Three 1.4 mm insulated wires leave a servo's case side by side, and this part must seal them against dust and spray and keep a tug on the lead away from the solder joints. It sits in a notch 6 mm wide and 2.7 mm high in a wall 1.9 mm thick above and 1.7 mm below, flush inside, split at mid-height so that the two case halves close on it, and outside it may reach 8 mm from the wall within a width of 9 mm. The yearly need is 20,000, and grease from the gears may reach it.

Sealing and gripping both call for something soft that the closing case can squeeze. Nitrile rubber does that and stands grease. It is pressed round a flat core that draws out along the wires.

The waist is 6 x 3 mm, so the 2.7 mm notch compresses it by 0.3 mm. A 7.2 x 3.9 mm collar outside and a flange of the same outline inside stop it from sliding through the wall either way. The collar bears on the upper half of the wall and stands 0.2 mm off the thinner lower half.

The passage is a flat slot of 4.1 x 1.3 mm, 0.1 mm under the wires in both directions. Four ribs on each broad side, 0.25 mm high, narrow it to 0.8 mm and bite into the insulation. Half of them lie within the waist, where the notch backs the rubber, and half within the collar.

Outside, a nose 4.4 mm long tapers from 6.2 x 3.2 to 5.7 x 2.9 mm, so the wires bend gradually. Collar and nose together reach 6.5 mm out.

CAD program (CadQuery, mm):

```python
"""Boot. Strain relief; y = 0 is the outside of the wall's upper half."""

import math
import cadquery as cq

LENGTH = 60
LOWER_SEAM = 6.4
UPPER_SEAM = 36.3
DRAFT = 0.5
WALL = 1.7
FLANGE_Z = 41.5
COLLAR, COLLAR_L, NOSE_ROOT, NOSE_TIP, NOSE_L = (7.2, 3.9), 2.1, (6.2, 3.2), (5.7, 2.9), 4.4
WAIST = (6, 3)
BOOT_FLANGE_L = 1.2
BOOT_Y = -LENGTH / 2 - (UPPER_SEAM - LOWER_SEAM - FLANGE_Z + UPPER_SEAM) * math.tan(math.radians(DRAFT))
WAIST_L = -BOOT_Y - LENGTH / 2 + WALL
PINCH_H, PINCH_W, PINCH_PITCH, PINCH_COUNT = 0.25, 0.9, 1.1, 4  # ribs in the passage, within waist and collar, bite into the wires
WIRE_D = 1.4
WIRE_GRIP = 0.1


def boot_passage(more=0.0):
    """The flat hole that grips the three wires."""
    passage = (
        cq.Workplane("XZ")
        .workplane(offset=-WAIST_L - BOOT_FLANGE_L - more)
        .slot2D(3 * WIRE_D - WIRE_GRIP, WIRE_D - WIRE_GRIP)
        .extrude(BOOT_FLANGE_L + WAIST_L + COLLAR_L + NOSE_L + more)
    )
    rib_profiles = cq.Sketch().rarray(PINCH_PITCH, 1, PINCH_COUNT, 1).trapezoid(PINCH_W, PINCH_H, 45)
    ribs = (
        cq.Workplane("YZ", origin=(0, 0, -(WIRE_D - WIRE_GRIP - PINCH_H) / 2))
        .placeSketch(rib_profiles)
        .extrude(2 * WIRE_D, both=True)
    )
    return passage.cut(ribs).cut(ribs.mirror("XY"))


collar = cq.Sketch().rect(*COLLAR).vertices().fillet(0.4)
nose_root = cq.Sketch().rect(*NOSE_ROOT).vertices().fillet(0.5)
nose_tip = cq.Sketch().rect(*NOSE_TIP).vertices().fillet(0.5)

nose = (
    cq.Workplane("XZ")
    .workplane(offset=COLLAR_L)
    .placeSketch(nose_root, nose_tip.moved(cq.Location(cq.Vector(0, 0, NOSE_L))))
    .loft()
)
waist = cq.Workplane("XZ").rect(*WAIST).extrude(-WAIST_L)
flange = cq.Workplane("XZ").workplane(offset=-WAIST_L).placeSketch(collar).extrude(-BOOT_FLANGE_L)

boot = (
    cq.Workplane("XZ")
    .placeSketch(collar)
    .extrude(COLLAR_L)
    .faces("<Y")
    .edges()
    .fillet(0.3)
    .union(nose)
    .union(waist)
    .union(flange)
    .cut(boot_passage())
)

result = boot
```
